The handle of a breaker turns on this hub, which passes the hand's push to the switching linkage. Positions are from the axle: x along it, angles from straight forward, up positive, handle on.

- Axle 3 mm, between plates 20 mm apart. Travel to off is −71 degrees; after a trip the handle is pushed on to −78 to reset.
- Case bore around it: 10.3 mm radius.
- Link: a 2 mm wire leg entering from the right, 4.2 mm from the axis at 204 degrees. Its bend, 3.5 mm in radius, starts 5.4 mm from the middle, and the wire then runs beside the drum, 8.9 mm from the middle.
- Handle: a tongue 9 mm wide and 4.1 mm thick at 38 degrees, reaching to 3.9 mm from the axis. Its barbs, 5.5 to 7.7 mm each side of the middle, catch 4.9 mm from the axis. Up to 40 N acts 26 mm out.
- A sprung nose, 1 mm radius, 4.8 mm wide at x −5.2, sits at 146 degrees. It must stop a tripped handle at −38 degrees and resist closing until pushed firmly.
- Return spring: 6.1 mm bore, left side; its leg lies 3.3 mm behind the axis.
- 100,000 a year.

A hand load of 40 N × 26 mm is about 1 N·m, so I choose glass-filled polyamide. The drum has 10 mm radius and is 15.6 mm wide, with hubs that leave 0.2 mm to each plate.

The handle's socket runs right through the width and is 4.1 mm high, so the tongue bears on its walls. It widens near the axis to form ledges for the barbs. The link's hole is 2.15 mm.

A track for the nose is cut into the left rim, down to 8.6 mm radius. Its single tooth has a long ramp, which stops the tripped handle and lets a hand pass to off. The short steep flank on the other side resists closing.

The left hub, 5.6 mm across, carries the return spring, and a peg takes its leg. Both sides are cored to a 2 mm web, leaving ribs at socket and crank, so the thick disc does not sink. The mould parts in the middle plane.

CAD program (FreeCAD, mm):

```python
"""Toggle drum."""

import math

import FreeCAD as App
import Part
from FreeCAD import Vector

DRAFT = 0.6
PLAY = 0.2
DRUM_R = 10
DRUM_W = 15.6
GRIP_ANGLE = 38
PIN_D = 2
AXLE_D = 3
CRANK_R, CRANK_ANGLE = 4.2, 204  # 9 degrees past dead centre
FRAME_X = 10
DETENT_W = 4.8
TRACK_R = 8.6
TRACK_TOOTH = [(TRACK_R, 178), (9.15, 187), (9.6, 196), (DRUM_R, 205), (DRUM_R, 207), (TRACK_R, 212)]  # radius, angle
TORSION_R = 3.3
TORSION_WIRE = 0.5
TORSION_X = -9.7

AXIS = Vector(1, 0, 0)
TAPER = math.tan(math.radians(DRAFT))


def polar(radius, angle, x=0):
    """A point around the x axis, its angle counted from z towards y."""
    angle = math.radians(angle)
    return Vector(x, radius * math.sin(angle), radius * math.cos(angle))


def turned(shape, angle):
    return shape.rotated(Vector(0, 0, 0), AXIS, -angle)


def drafted_round(radius, start, end, taper=TAPER):
    """A round on the x axis, narrowing with the mould's draft from start to end."""
    end_radius = radius - taper * abs(end - start)
    if start < end:
        return Part.makeCone(radius, end_radius, end - start, Vector(start, 0, 0), AXIS)
    return Part.makeCone(end_radius, radius, start - end, Vector(end, 0, 0), AXIS)


def drafted_slot(z, width, start, end):
    """A block between two heights z, widening with the mould's draft from start to end."""
    length = abs(end - start)
    grow = TAPER * length
    w = width / 2
    slot = Part.makeWedge(-w, 0, z[0], z[0] - grow, -w - grow,
                          w, length, z[1], z[1] + grow, w + grow)
    slot.rotate(Vector(0, 0, 0), Vector(0, 0, 1), -90 if end > start else 90)
    slot.translate(Vector(start, 0, 0))
    return slot


def rod(centre, d, start, end):
    """A round along x."""
    return Part.makeCylinder(d / 2, end - start, Vector(start, centre.y, centre.z), AXIS)


# one half of the drum, from its middle to +x
face_x = DRUM_W / 2
half = drafted_round(DRUM_R, 0, face_x)
half = half.cut(drafted_slot((3.8, 5), 5, 0, face_x))
half = half.cut(drafted_slot((4, 11), 4.1, 0, face_x))
half = turned(half, GRIP_ANGLE)

# the hollow leaves the grip's socket and the hub, and deeper down a rib for the crank pin
hollow = drafted_round(TRACK_R - 1.2, face_x, 1)
hollow = hollow.cut(drafted_slot((0, 11), 7.4, face_x, 1))
hollow = hollow.cut(drafted_round(2.8, face_x, 1, -TAPER))
hollow = turned(hollow, GRIP_ANGLE)
rib = drafted_slot((0, DRUM_R), 5 + 2 * 2.5 * TAPER, face_x - 2.5, 1)
hollow = hollow.cut(turned(rib, CRANK_ANGLE))
half = half.cut(hollow)

hub = FRAME_X - PLAY
half = half.fuse(drafted_round(2.8, 0, hub))
half = half.cut(drafted_round((AXLE_D + 0.3) / 2, hub, 0))

drum = half.fuse(half.mirror(Vector(0, 0, 0), AXIS)).removeSplitter()

# the detent's track: a gentle ramp toward off, a steep flank toward on
outside = Part.makePolygon([polar(radius, angle, -face_x) for radius, angle in (
    (TRACK_R, 137), (2 * DRUM_R, 137), (2 * DRUM_R, 185), (2 * DRUM_R, 233), (TRACK_R, 233))])
tooth = Part.makePolygon([polar(radius, angle, -face_x) for radius, angle in reversed(TRACK_TOOTH)])
floors = [
    Part.Arc(*[polar(TRACK_R, angle, -face_x) for angle in angles]).toShape()
    for angles in ((233, 222.5, 212), (178, 157.5, 137))
]
track = Part.Face(Part.Wire(outside.Edges + [floors[0]] + tooth.Edges + [floors[1]]))
drum = drum.cut(track.extrude(Vector(DETENT_W + 2 * PLAY, 0, 0)))

peg = Vector(0, -7.9, -TORSION_R - TORSION_WIRE / 2 - 0.8)
drum = drum.fuse(rod(peg, 1.6, TORSION_X, -7))  # spring peg
drum = drum.cut(rod(polar(CRANK_R, CRANK_ANGLE), PIN_D + 0.15, -face_x, face_x))

result = drum.removeSplitter()
Part.show(result)
```
